The feed lever of a gear hobbing machine works its clutch through this shaft, which turns 40 degrees each way in oil mist. Measured back from the gearbox's outer face, it turns in 20 mm bores in the 26 mm front wall and in a bronze bush from 178 to 198 mm, with the column at 200 mm; between them it carries a face cam (bore 20 mm, 8 mm cross pin at 168 mm) and a fork that slides on it from 70 to 114 mm, pressed toward the cam by a spring. The lever's hub stands on the outer face, with a blind 20 mm bore 17 mm deep and a 6 mm cross pin 8 mm out, 22.7 degrees clockwise from the cam's pin, seen from the front; a hand puts 30 N on the knob at 139 mm radius, and 60 shafts are needed a year.

Everything on this shaft has a 20 mm bore, and the shaft has to be threaded through the front wall, spring, fork and cam into the rear bush. So it is one plain diameter without shoulders, 19.94 mm, which leaves 0.06 mm for turning and for the sliding fork.

It is 212 mm long. The front end stops 1 mm short of the hub's blind bore, so the hub can sit on the wall. The rear end stops 4 mm short of the column but still fills 18 mm of the bush.

The pins carry the torque, so there are no key seats. The spring presses cam and shaft rearward, so no circlip groove is needed either. The hand's 30 N x 139 mm = 4,170 N mm gives 4,170 / 940 mm³ = 4.4 MPa at the 8 mm hole, the weakest section. C45 needs no hardening for that. The shaft is turned, its pin holes are reamed at the 22.7 degree offset, and it is ground for the fork.

The part in CadQuery (millimetres):

```python
"""Lever shaft."""

import math

import cadquery as cq

RUN = 0.06
BED_FRONT = -580
COLUMN_HALF = 380
BOX_WALL = 20
FEED_LEVER_X = 990
FEED_LEVER_Z = 1110
FEED_WORM_X, FEED_WORM_Z = 956, 1027
FEED_WALL = -COLUMN_HALF - BOX_WALL
CAM_D = 66
HUB_SEAT = 17
FACE_DEPTH = FEED_WALL - BED_FRONT

START, END = -FACE_DEPTH - 16, HUB_SEAT - 1
CAM_PIN_ANGLE = 135 + math.degrees(math.atan2(FEED_WORM_X - FEED_LEVER_X, FEED_LEVER_Z - FEED_WORM_Z))

cam_pin = (
    cq.Workplane("YZ", origin=(0, 0, 12 - FACE_DEPTH))
    .circle(8 / 2)
    .extrude(CAM_D / 2, both=True)
    .rotate((0, 0, 0), (0, 0, 1), CAM_PIN_ANGLE)
)
hub_pin = cq.Workplane("XZ", origin=(0, 0, 8)).circle(6 / 2).extrude(25, both=True)

shaft = (
    cq.Workplane("XY", origin=(0, 0, START))
    .circle((20 - RUN) / 2)
    .extrude(END - START)
    .edges("%CIRCLE")
    .chamfer(1)
    .cut(cam_pin)
    .cut(hub_pin)
)

result = shaft
```
